Gear case that turns a diamond by worm drive. Datum: spindle axis, lower face; y back.

- Spindle: bearing 8 x 16 x 5 at z 5 to 10; 13 mm nose leaving below, sealed by a 1.5 mm O-ring. The upper bearing sits in a cover at z 55, M3 on a 29.6 square.
- Wheel: 33.1 diameter, 6 wide, mid-height z 26, fitted from above; hub 15, with a screw head that sweeps 23.5 at z 17.5.
- Worm: along y at x 20.03, z 26. Bearings 15 outside: front one's back face at y -12.5, rear one's front face at y 12.5. Its set screw needs a key from the right at y -19.1.
- Motor plate: on y -23, 15 mm spigot, M3 at (x 0.8, z 50.8) and (-10.1, 39.1).
- Hinge yoke below: 20 mm register, M3 at (-10, ±13), (14.5, ±7).
- Micrometers press on a 20 mm cylinder round the worm.
- Back, y 19: M5 x 0.5 at x 0, z 17.5 for the home sensor, which reads the hub's screw head, and z 32.5 for a brush that feeds current to the spindle; M3 spring post at (-10.5, 43).

20 N at the stone. Grit. 200 yearly.

The mesh depends on the distance between two crossed bores, so both are cut in one block of 6061: 38 x 42 x 55 mm, milled, or 49 x 42 x 57 mm over the worm's boss and the yoke's spigot.

The wheel enters from above, so the bore steps down: 34.4 mm for the wheel, 25 mm for the hub and its screw head, 16 mm for the lower bearing, 14 mm for the nose. The upper bearing can't sit in the block, since the wheel must pass; the 34.4 mm bore centres its cover instead. Where that bore comes nearest the sides, 1.8 mm of wall remains. I accept that to keep the unit small.

The worm's 13.5 mm bore runs right through, with a 15 mm seat at each end. The front seat continues to the face and also centres the motor plate. The 20 mm boss round it is the micrometers' rest.

A 15.5 mm recess at the nose holds the O-ring against grit. An M4 side hole admits the key to the worm's set screw, and an M4 x 3 set screw then shuts it against grit.

The model, in build123d:

```python
"""Index housing. The brief's datum lies at x -13.5, z 15 here: the spindle axis and the lower face."""

from math import atan, cos, degrees, radians, tan
from build123d import *

def grid(first, second):
    return [(a, b) for a in first for b in second]


def square(a, b=None, at=(0, 0)):
    """The corners of a hole pattern a by b."""
    b = b or a
    return grid((at[0] - a / 2, at[0] + a / 2), (at[1] - b / 2, at[1] + b / 2))


def both(half, middle=0):
    return middle - half, middle + half


PITCH = {2: 0.4, 2.5: 0.45, 3: 0.5, 4: 0.7, 5: 0.8, 6: 1}
LEAD_IN = 0.4
B688 = (8, 16, 5)
B696 = (6, 15, 5)
B6700 = (10, 15, 4)
SENSOR_D = 5
FACET = 43
HOUSING_POST = (-24, 58)
SPINDLE_X = -13.5
INDEX_X = both(19, SPINDLE_X)
INDEX_Y = (-23, 19)
INDEX_Z = (15, 70)
YOKE_SCREWS, NOSE_SPIGOT = [(-23.5, -13), (-23.5, 13), (1, -7), (1, 7)], (20, 2)
MODULE = 0.5
TEETH = 64
WORM_D = 8
LEAD_ANGLE = degrees(atan(MODULE / WORM_D))
WHEEL_D = MODULE * TEETH / cos(radians(LEAD_ANGLE))
WORM_AT = (SPINDLE_X + (WHEEL_D + WORM_D) / 2, 41)
WORM_BOSS, WORM_ROOM, WORM_START = 20, 13.5, -22
WORM_SEATS = (5.5, 34.5)
WORM_SET_Z = 2.9
WHEEL_ROOM = 34.4
WHEEL_W = 6
WHEEL_SET_Z = 32.5
HUB_ROOM = 25
SPINDLE_SEATS = (20, 63)
SPINDLE_NOSE = 13
SEAL_GROOVE = (15.5, 1.9)
BRUSH_Z = 47.5  # height of the hole for the brush that feeds current to the spindle
INDEX_CAP_SCREWS = square(29.6, at=(SPINDLE_X, 0))
MOTOR_PLATE_SCREWS = [(-31, 5), (-31, -11)]
AXES = {"X": Vector(1, 0, 0), "Y": Vector(0, 1, 0), "Z": Vector(0, 0, 1)}
PLANES = {"X": Plane.YZ, "Y": Plane.XZ, "Z": Plane.XY}


def outline(*corners):
    """A sketch through corners (a, b), each rounded if it has a radius: (a, b, r)."""
    with BuildSketch() as sketch:
        with BuildLine():
            Polyline(*[c[:2] for c in corners], close=True)
        make_face()
        for a, b, r in (c for c in corners if len(c) == 3 and c[2]):
            fillet(sketch.vertices().sort_by_distance((a, b, 0))[0], r)
    return sketch.sketch


def rect(across, up, r=0):
    return outline((across[0], up[0], r), (across[1], up[0], r), (across[1], up[1], r), (across[0], up[1], r))


def discs(d, *centres):
    with BuildSketch() as sketch:
        with Locations(*centres or [(0, 0)]):
            Circle(d / 2)
    return sketch.sketch


def blend(sketch, radius, *near):
    """The sketch with the corners nearest to the given points rounded."""
    with BuildSketch() as blended:
        add(sketch)
        for point in near:
            fillet(blended.vertices().sort_by_distance((*point, 0))[0], radius)
    return blended.sketch


def pad(axis, span, sketch, mode=Mode.ADD):
    """Extrudes a sketch along X, Y or Z over a span."""
    extrude(Pos(AXES[axis] * span[0]) * (PLANES[axis] * sketch), span[1] - span[0], AXES[axis], mode=mode)


def on(side, level, *points):
    """Places on the face that looks toward side, each with its z pointing out of the piece."""
    plane, out = PLANES[side[1]], AXES[side[1]] * (1 if side[0] == "+" else -1)
    return [Plane(plane.from_local_coords(p) + AXES[side[1]] * level, plane.x_dir, out).location for p in points]


def sink(places, *steps):
    """Round holes, by their (diameter, depth) from the mouth inward."""
    corners = [(0, 0), *[(d / 2, -depth) for d, depth in steps]]
    if steps[-1][0]:
        corners.append((0, -steps[-1][1]))
    cutter = Solid.revolve(Face(Wire.make_polygon([(r, 0, z) for r, z in corners])), 360, Axis.Z)
    add([place * cutter for place in places], mode=Mode.SUBTRACT)


def point_of(d, depth):
    return (0, depth + d / 2 / tan(radians(70)))


def hole(places, d, depth, blind=False):
    sink(places, (d, 0), (d, depth), *[point_of(d, depth)] * blind)


def seat(places, d, depth):
    """A bearing seat or register, with its lead-in."""
    sink(places, (d + 2 * LEAD_IN, 0), (d, LEAD_IN), (d, depth))


def tapped(places, m, depth, pitch=None):
    """A blind thread, with the tap drill running on beyond it."""
    pitch = pitch or PITCH[m]
    core, end = round(m - pitch, 2 if m < 3 else 1), depth + 2 * pitch
    sink(places, (m, 0), (m, depth), (core, depth), (core, end), point_of(core, end))


MOTOR_IN_INDEX = Pos(WORM_AT[0], 0, WORM_AT[1]) * Rot(0, FACET, 0)


def spot(frame, *point):
    return (frame * Pos(*point)).position


PLATE_POINTS = [(p.X, p.Z) for p in (spot(MOTOR_IN_INDEX, x, 0, z) for x, z in MOTOR_PLATE_SCREWS)]
WHEEL_Z = both(WHEEL_W / 2, WORM_AT[1])

(y0, y1), (z0, z1), axis = INDEX_Y, INDEX_Z, (SPINDLE_X, 0)
roots = [(INDEX_X[1], WORM_AT[1] + side * WORM_BOSS / 2) for side in (1, -1)]
with BuildPart() as part:
    pad("Y", INDEX_Y, blend(rect(INDEX_X, INDEX_Z) + discs(WORM_BOSS, WORM_AT), 6.5, *roots))
    pad("Z", (z0 - NOSE_SPIGOT[1], z0), discs(NOSE_SPIGOT[0] - 0.04, axis))
    seat(on("+Z", z1, axis), WHEEL_ROOM, z1 - WHEEL_Z[0] + 1.5)
    hole(on("+Z", z1, axis), HUB_ROOM, z1 - SPINDLE_SEATS[0] - B688[2] - 1)
    seat(on("+Z", SPINDLE_SEATS[0] + B688[2] + 1, axis), B688[1], B688[2] + 1)
    hole(on("+Z", z1, axis), SPINDLE_NOSE + 1, z1 - z0 + NOSE_SPIGOT[1])
    hole(on("-Z", z0 - NOSE_SPIGOT[1], axis), *SEAL_GROOVE)
    # the worm's bore: its front seat also centres the motor plate
    hole(on("-Y", y0, WORM_AT), WORM_ROOM, y1 - y0)
    seat(on("-Y", y0, WORM_AT), B6700[1], WORM_START + WORM_SEATS[0] + B6700[2] - y0)
    seat(on("+Y", y1, WORM_AT), B696[1], y1 - WORM_START - WORM_SEATS[1])
    hole(on("+X", WORM_AT[0] + WORM_BOSS / 2, (WORM_START + WORM_SET_Z, WORM_AT[1])), 4, 5)  # plugged way to the worm's set screw
    tapped(on("+Z", z1, *INDEX_CAP_SCREWS), 3, 7)
    tapped(on("-Z", z0, *YOKE_SCREWS), 3, 6)
    hole(on("-Y", y0, *PLATE_POINTS), 3, 11)
    hole(on("+Y", y1, HOUSING_POST), 3, 8)
    hole(on("+Y", y1, (SPINDLE_X, WHEEL_SET_Z), (SPINDLE_X, BRUSH_Z)), SENSOR_D, y1 - 7)  # M5 x 0.5

result = part.part
```
